Cold containers drip through a robot's conveyor, and the lift's mechanism and wiring lie right below. Something must catch the water.

y runs rearward from the conveyor's rear roller axis; heights are from the floor plate under the conveyor.
- The container stands from y = -305 to -55, 250 mm wide.
- The conveyor's side plates are 282 mm apart inside.
- The floor plate starts at y = -313. It has two openings of 200 x 100 mm, which must be bridged without a leak.
- The belt's underside is 19.6 mm up, and its rear end is at y = 28. A motor may come forward to y = 58.
- It must hold 0.3 litre with the robot on a 1 in 20 ramp.
- It is rinsed and emptied in place, from the rear, with disinfectant.
- 40 a year.

On a 1 in 20 ramp the water gathers at one end, so the rim height sets the volume. A 13 mm rim leaves 11.8 inside. The wedge of water is then 236 long and 279 wide: half of 11.8 × 236 × 279 is 0.39 litre. The rim still clears the belt by 6.6 mm.

The tray is 281 wide, half a millimetre short of each side plate, so sealant can close the joint. It runs from y = -308 to 56. That covers the whole container and leaves 28 mm open behind the belt for rinsing and emptying.

It is bonded to the floor plate, because any screw hole would be a leak over the openings. Stainless 304 of 1.21 mm stands disinfectant and is stiff enough once its four edges are folded up. The blank is laser-cut, bent and passivated. The corners stay open after bending and are filled with sealant, which saves welding thin sheet.

The model, in CadQuery:

```python
"""Drip tray. It keeps the container's condensate off the lift. It is bonded down, so that no hole passes through it, and its rim is sealed to the side plates.
Its rear end stands out behind the belt, where it is rinsed and emptied with the cover behind the conveyor off.
Here y = 0 lies 2 mm ahead of the rear roller's axis, so each y is 2 more than in the brief. z = 0 is the top of the floor plate."""

import cadquery as cq

THIN = 1.21


def folded(plane, start, end, height, t, r):
    """The section of a bent sheet with inside radius r: a floor from start to end, with a rim turned up at each end."""
    outer = r + t
    return (
        plane.moveTo(start, height)
        .vLineTo(outer)
        .tangentArcPoint((outer, -outer))
        .hLineTo(end - outer)
        .tangentArcPoint((outer, outer))
        .vLineTo(height)
        .hLine(-t)
        .vLineTo(outer)
        .tangentArcPoint((-r, -r))
        .hLineTo(start + outer)
        .tangentArcPoint((-r, r))
        .vLineTo(height)
        .close()
    )


SIDE_X = 141
DRIP_X, DRIP_YS, DRIP_H = SIDE_X - 0.5, (-306, 58), 13  # from side plate to side plate

(front, rear), bend = DRIP_YS, 2 + THIN + 1
sides = folded(
    cq.Workplane("XZ").workplane(offset=bend - rear), -DRIP_X, DRIP_X, DRIP_H, THIN, 2
).extrude(rear - front - 2 * bend)
ends = folded(cq.Workplane("YZ"), front, rear, DRIP_H, THIN, 2).extrude(DRIP_X - bend, both=True)
pan = sides.union(ends)  # its four corners, drawn open, are filled with sealant

result = pan
```
